Two pieces of this design close round a robot arm's joint and clamp its two flanges together. Trainees open them often, with hand tools.

- Each flange has a Ø110 lip, 4 mm thick at the rim, with a 15° flank falling to a Ø100 neck. The lips meet face to face, from Ø80 outward.
- Solid bodies begin 13 mm from the mating plane on both sides.
- The pieces must go on from the side, with the flanges already together.
- Loads: up to 219 Nm of twist and 250 Nm of bending.
- Both pieces of a pair should be the same, so that they can't be mixed up.
- Workshop dust, splashes, frequent handling.
- Four joints an arm and 300 arms a year: 2,400 pieces.

A wedge does the work here. The inside is a vee with the lips' own 15° flanks, and its floor is cut to Ø111 so that the flanks touch before the rims do. With 7 kN in each of two M5 screws and friction of 0.15, the lips are pressed together with 2π x 7 / (2 tan 23.5°) = 51 kN. The 250 Nm of bending asks for about 2 x 250 / 0.0525 = 9.5 kN of that. The lip faces alone resist 0.36 kNm of twist.

The ring is Ø120 and 25 mm wide, which leaves 0.5 mm to the bodies. Each half ends 0.5 mm short of the split, so the screws pull on the flanks and never close the gap.

I turn the vee in one 6061-T6 blank, mill the lugs and slit it into a pair. Each half has a counterbored hole at one end and a thread at the other, so both are identical. An M5 x 20 screw gets 11 mm of thread. The rims are bevelled by 0.8 mm for the hands.

CAD program (CadQuery, mm):

```python
"""Large ring half."""

from math import acos, cos, degrees, hypot, radians, sin, tan
import cadquery as cq

LEAD_IN = 0.5
BEVEL = 0.8  # on the rings' rims and the drives' heads
ring_d, ring_w, lug_r, ring_m, ring_screw_r = 120, 25, 66, 5, 60.5
neck_d, lip_d, lip_t = 100, 110, 4  # coupling under the ring
free, head_bore = 5.5, 9
FLANK = 15
RING_GAP, RING_GRIP, LUG_W = 1, 8, 10


def polar(r, angle):
    return r * cos(radians(angle)), r * sin(radians(angle))


def ring_inside():
    """The ring's bore, with the vee that draws two lips together."""
    inner, floor, half = neck_d / 2 + 0.5, lip_d / 2 + 0.5, ring_w / 2
    flank = lambda r: lip_t + (lip_d / 2 - r) * tan(radians(FLANK))
    upper = [
        (0, half + 1),
        (inner + LEAD_IN + 1, half + 1),
        (inner, half - LEAD_IN),
        (inner, flank(inner)),
        (floor, flank(floor)),
    ]
    lower = [(x, -z) for x, z in reversed(upper)]
    return cq.Workplane("XZ").polyline(upper + lower).close().revolve(360, (0, 0, 0), (0, 1, 0))


r, half, top = ring_d / 2, ring_w / 2, ring_d / 2 + 1
foot = polar(r, degrees(acos(r / hypot(lug_r, LUG_W)) + acos(lug_r / hypot(lug_r, LUG_W))))

ring = (
    cq.Workplane("XY")
    .moveTo(*foot)
    .threePointArc((0, r), (-foot[0], foot[1]))
    .lineTo(-lug_r, LUG_W)
    .lineTo(-lug_r, -LUG_W)
    .lineTo(lug_r, -LUG_W)
    .lineTo(lug_r, LUG_W)
    .close()
    .extrude(half, both=True)
    .faces("|Z")
    .edges()
    .chamfer(BEVEL)
)

below = (
    cq.Workplane("XZ", origin=(0, RING_GAP / 2, 0))
    .rect(3 * lug_r, 2 * ring_w)
    .extrude(2 * LUG_W)
)
ring = ring.cut(below).cut(ring_inside())

screws = cq.Workplane("ZX", origin=(0, top, 0))
ring = (
    ring.copyWorkplane(screws)
    .pushPoints([(0, ring_screw_r)])
    .cboreHole(free, head_bore, top - RING_GAP / 2 - RING_GRIP, top)
)
ring = ring.copyWorkplane(screws).pushPoints([(0, -ring_screw_r)]).hole(ring_m, top)

result = ring
```
